The front hand of someone using a bench plane rests on this piece and presses down with up to 150 N. We need 20,000 a year.

Heights are from the plane's floor, on which the piece stands:
- A round boss on its axis is 12 mm across at the floor, 11 mm at its top, and 9 mm high.
- A 5 mm threaded rod rises from the boss and ends at 41.5 mm.
- A round nut, 11 mm in diameter and 17 mm long, goes on the rod from above. Its thread is 11.5 mm deep from its lower end. It must pull the piece down and lie below its top.
- A cross rib, 15 mm high, stands 22 mm behind the axis.
- It must be comfortable in a bare palm, in damp or dry workshops.

A bare palm wants a warm, rounded grip, so I turn it from beech with the grain along the axis, and varnish it. It is 54 mm high and swells to 34.5 mm across over a neck of about 19 mm, where the fingers close.

The foot is 25 mm across. Below the nut, the wood is thinnest in the neck, round the 13 mm recess for the boss. About 145 mm² is left there, so 150 N presses it with only 1 MPa. The recess is 10 mm deep, so the wood stands on the floor and not on the boss.

A 6.5 mm hole clears the rod. The nut bears in an 11.5 mm counterbore, 35.5 mm above the floor. There the rod enters it by 6 mm, and 5.5 mm of its thread is left to follow the wood as it shrinks. The nut's top lies 1.5 mm below the knob's top, clear of the palm.

CAD program (FreeCAD, mm):

```python
"""Knob. z = 0 is the plane's sole, 4 mm below the floor on which the knob stands."""

import FreeCAD as App
import Part
from FreeCAD import Vector

FLOOR = 4
KNOB_BOSS_TOP = 13
KNOB_SEAT = 26.5
KNOB_TOP, KNOB_FOOT_R, KNOB_FOOT_TOP = 58, 12.5, 7.5
KNOB = [[(11.2, 9.3), (9.4, 14.5), (11.2, 20.5)], [(11.2, 20.5), (15.7, 29.5), (17.2, 39.5)], [(17.2, 39.5), (14.4, 51), (7, KNOB_TOP)]]
COUNTERBORE = 11.5
ROD_HOLE = 6.5
KNOB_RECESS_D = 13

foot = [(0, KNOB_TOP), (0, FLOOR), (KNOB_FOOT_R, FLOOR), (KNOB_FOOT_R, KNOB_FOOT_TOP), KNOB[0][0]]
profile = Part.makePolygon([Vector(x, 0, z) for x, z in foot]).Edges
for arc in KNOB:
    profile.append(Part.Arc(*[Vector(x, 0, z) for x, z in arc]).toShape())
profile.append(Part.makeLine(Vector(7, 0, KNOB_TOP), Vector(0, 0, KNOB_TOP)))
knob = Part.Face(Part.Wire(profile)).revolve(Vector(0, 0, 0), Vector(0, 0, 1), 360)

rod_hole = Part.makeCylinder(ROD_HOLE / 2, KNOB_TOP)
recess = Part.makeCylinder(KNOB_RECESS_D / 2, KNOB_BOSS_TOP + 1)
counterbore = Part.makeCylinder(COUNTERBORE / 2, 20, Vector(0, 0, KNOB_BOSS_TOP + KNOB_SEAT))

result = knob.cut(rod_hole).cut(recess).cut(counterbore)
Part.show(result)
```
